The cover glass of a laser cutting head catches spatter, and the operator changes it often. This part carries the glass into the head. Datum: the light's upright axis, at the slot's mid-height.
- Slot: 44 mm wide and 11 mm high with round sides. It starts in a flat face 31 mm from the axis and is 51 mm deep.
- Light passes a 26 mm hole in the roof and a 22 mm hole in the floor.
- Glass: 30 × 5 mm. A seal ring, 32.3 mm outside and 3.5 mm thick when free, lies under it and slides on the floor.
- Nitrogen at 15 bar presses from below.
- On the face: M3 threads 24.5 mm to each side and 6 mm up, and a gasket, 0.8 mm when squeezed. Room there: 31 mm to each side, 24 mm down.
- Glass and ring must not drop out in the hand.
- 60 a year.

The gas pushes the glass up with about 1.5 N/mm² × 707 mm² = 1,060 N, so the glass goes in from below against a ledge. The ledge rests on the slot's roof and needs little strength of its own. The part is milled from 6061.

The body is the slot's section less 0.2 mm, which slides freely. On the axis, three steps are bored from below: 32 mm for the seal ring, 30.3 mm for the glass and a 25 mm window. The ring's step is 3 mm deep from the slot's floor with the drawer at mid-height. Ring and gas lift the drawer by 0.1 mm to the roof, so the 3.5 mm ring is squeezed by 0.4 mm. It is 0.3 mm larger than its seat, and so holds itself and the glass in the drawer.

A front plate of 58 × 21 × 4 mm presses on the gasket and has two 3.4 mm holes for the screws. It is also what the operator grips.

The body reaches 50.8 mm behind the plate. Slot and squeezed gasket make 51 + 0.8 = 51.8 mm, so it has 1 mm of play at the slot's end. A body of the full 51.8 mm that comes out 0.2 mm too long strikes the end before the plate presses on the gasket, which is 1 mm thick when free, and dust gets in. 3 mm of wall remain beyond the ring's step.

CAD program (FreeCAD, mm):

```python
"""Glass drawer. The gas presses the glass up on its ledge. The seal ring, pressed in under it, keeps it in the drawer and slides on the floor of the slot.
The origin lies on the light's axis, 108 mm above the slot's mid-height; z points up and x out of the slot."""

import FreeCAD as App
import Part
from FreeCAD import Vector

CLEARANCE = {3: 3.4, 4: 4.5, 5: 5.5, 6: 6.6, 8: 9, 10: 11, 12: 13.5, 16: 18, 20: 22}  # ISO 273
HEAD_SIZE = 62
LENS = 30
DRAWER_AT, DRAWER_SLOT = Vector(HEAD_SIZE / 2, 0, -108), (44, 11, 51)
DRAWER_FRONT, DRAWER_GASKET = [(-29, -10), (29, -10), (29, 11), (-29, 11)], (1, 0.8)  # free and squeezed
SCREW_SIZE, SCREW_GRIP, SCREW_SEATS = 3, 4 + DRAWER_GASKET[1], [(24.5, 6), (-24.5, 6)]
GLASS = 5
GLASS_SEAL_ROOM = (32, 3)


def bore(shape, mouth, direction, *steps):
    """A stepped bore of (diameter, depth) from its mouth."""
    for diameter, depth in steps:
        shape = shape.cut(Part.makeCylinder(diameter / 2, depth, mouth, direction))
    return shape


width, height, depth = DRAWER_SLOT
front = DRAWER_AT + Vector(DRAWER_GASKET[1], 0, 0)

points = [front + Vector(0, y, z) for y, z in DRAWER_FRONT]
plate = Part.Face(Part.makePolygon(points + points[:1])).extrude(Vector(4, 0, 0))
plate = plate.makeFillet(3, [e for e in plate.Edges if e.BoundBox.XLength > 3.9])

radius = (height - 0.2) / 2
end = (width - 0.2) / 2
straight = end - radius
a = front + Vector(0, -straight, -radius)
b = front + Vector(0, straight, -radius)
c = front + Vector(0, straight, radius)
d = front + Vector(0, -straight, radius)
slot = Part.Wire([
    Part.LineSegment(a, b).toShape(),
    Part.Arc(b, front + Vector(0, end, 0), c).toShape(),
    Part.LineSegment(c, d).toShape(),
    Part.Arc(d, front + Vector(0, -end, 0), a).toShape(),
])
# 1 mm of play at the slot's end, so that the plate presses on the gasket first
tray = Part.Face(slot).extrude(Vector(1 - depth - DRAWER_GASKET[1], 0, 0))
drawer = plate.fuse(tray).removeSplitter()

drawer = bore(drawer, Vector(0, 0, DRAWER_AT.z - height / 2), Vector(0, 0, 1),
              GLASS_SEAL_ROOM, (LENS + 0.3, GLASS_SEAL_ROOM[1] + GLASS), (25, height))

# Clearance holes for the screws
for y, z in SCREW_SEATS:
    drawer = drawer.cut(Part.makeCylinder(CLEARANCE[SCREW_SIZE] / 2, SCREW_GRIP + 2,
                                          DRAWER_AT + Vector(-1, y, z), Vector(1, 0, 0)))

result = drawer.removeSplitter()
Part.show(result)
```
